This is the smooth outer skin on the left of a mobile dental cabinet, where people lay a palm to push it. It stands on the base and reaches 699 mm up to the worktop, and runs 481 mm from front edge to rear. An inner wall stands behind it, its near face 19 mm inside the skin's outer surface. The cabinet's back ends 20 mm inside that surface, with its rear face 480.2 mm behind the front edge, and must be covered from behind. The hollow between skin and wall is hard to reach with any coating. The skin takes a 100 N push just under the worktop, shows no fasteners and is wiped with disinfectant daily. 600 are needed a year.

The skin must look plain, resist a palm and survive in a hollow that coating barely reaches. I use 0.8 mm galvanised steel, laser cut, folded and powder coated after welding.

- The front edge folds in 20 mm and closes the hollow.
- The rear edge folds in 34 mm, which laps the back by 14 mm for welding.
- Left free, the top edge would give under the hand. A flange there reaches 18.8 mm in and stops 0.2 mm short of the inner wall, close enough for stitch welds, so the wall props the skin.
- This flange is 453 mm long and stops 14 mm short of each end, clear of the upright folds. A 0.8 mm slot at each end lets it bend without tearing. It is folded last.

Mid-height has no prop and stays the softer place.

The part in FreeCAD (millimetres):

```python
"""Left side, drawn upside down: the top edge is at z = -349.5, the foot at z = 349.5.

The front edge is at x = 19, the outer surface on y = 0, and the folds reach toward +y.
"""

import FreeCAD as App
import Part
from FreeCAD import Vector

DEPTH = 500
THIN = 0.8
SHEET = 1
LAP = 14
SEAM = 0.2
FRONTS, FRONT_T, GAP = (60, 107, 107, 117, 117, 170), 18, 3
WALL = 20
BODY_X = FRONT_T + 1
BODY_H = sum(FRONTS) + 7 * GAP


def prism(points, direction):
    return Part.Face(Part.makePolygon(points + points[:1])).extrude(direction)


def fillet_at(shape, radius, *middles):
    """Fillet the edges that have their middles at the given points."""
    edges = [e for e in shape.Edges if any(e.CenterOfMass.isEqual(m, 1e-4) for m in middles)]
    return shape.makeFillet(radius, edges)


def outer_skin():
    outline = [
        (BODY_X, WALL),
        (BODY_X, 0),
        (DEPTH, 0),
        (DEPTH, WALL + LAP),
        (DEPTH - THIN, WALL + LAP),
        (DEPTH - THIN, THIN),
        (BODY_X + THIN, THIN),
        (BODY_X + THIN, WALL),
    ]
    skin = prism([Vector(x, y, -BODY_H / 2) for x, y in outline], Vector(0, 0, BODY_H))
    skin = fillet_at(skin, THIN, Vector(BODY_X + THIN, THIN, 0), Vector(DEPTH - THIN, THIN, 0))
    return fillet_at(skin, 2 * THIN, Vector(BODY_X, 0, 0), Vector(DEPTH, 0, 0))


middle, top, length = (BODY_X + DEPTH) / 2, -BODY_H / 2, DEPTH - BODY_X - 2 * LAP


def relief(x):
    """Slot from beyond the top edge to its round end, centred on x."""
    left, right = x - THIN / 2, x + THIN / 2
    start, end = top - 2 * THIN, top + 2.5 * THIN
    a, b = Vector(left, 0, end), Vector(left, 0, start)
    c, d = Vector(right, 0, start), Vector(right, 0, end)
    outline = Part.Wire([
        Part.makeLine(a, b),
        Part.makeLine(b, c),
        Part.makeLine(c, d),
        Part.Arc(d, Vector(x, 0, end + THIN / 2), a).toShape(),
    ])
    return Part.Face(outline).extrude(Vector(0, THIN, 0))


# room for the bend, with a relief at each end
room = Part.makeBox(length, THIN, 4 * THIN, Vector(middle - length / 2, 0, top - 2 * THIN))
room = room.multiFuse([relief(middle + side * (length + THIN) / 2) for side in (-1, 1)])

flange_end = WALL - SHEET - SEAM
flange_outline = [
    (0, top + LAP),
    (0, top),
    (flange_end, top),
    (flange_end, top + THIN),
    (THIN, top + THIN),
    (THIN, top + LAP),
]
flange = prism([Vector(middle - length / 2, y, z) for y, z in flange_outline], Vector(length, 0, 0))
flange = fillet_at(flange, THIN, Vector(middle, THIN, top + THIN))
flange = fillet_at(flange, 2 * THIN, Vector(middle, 0, top))

result = outer_skin().cut(room).fuse(flange).removeSplitter()
Part.show(result)
```
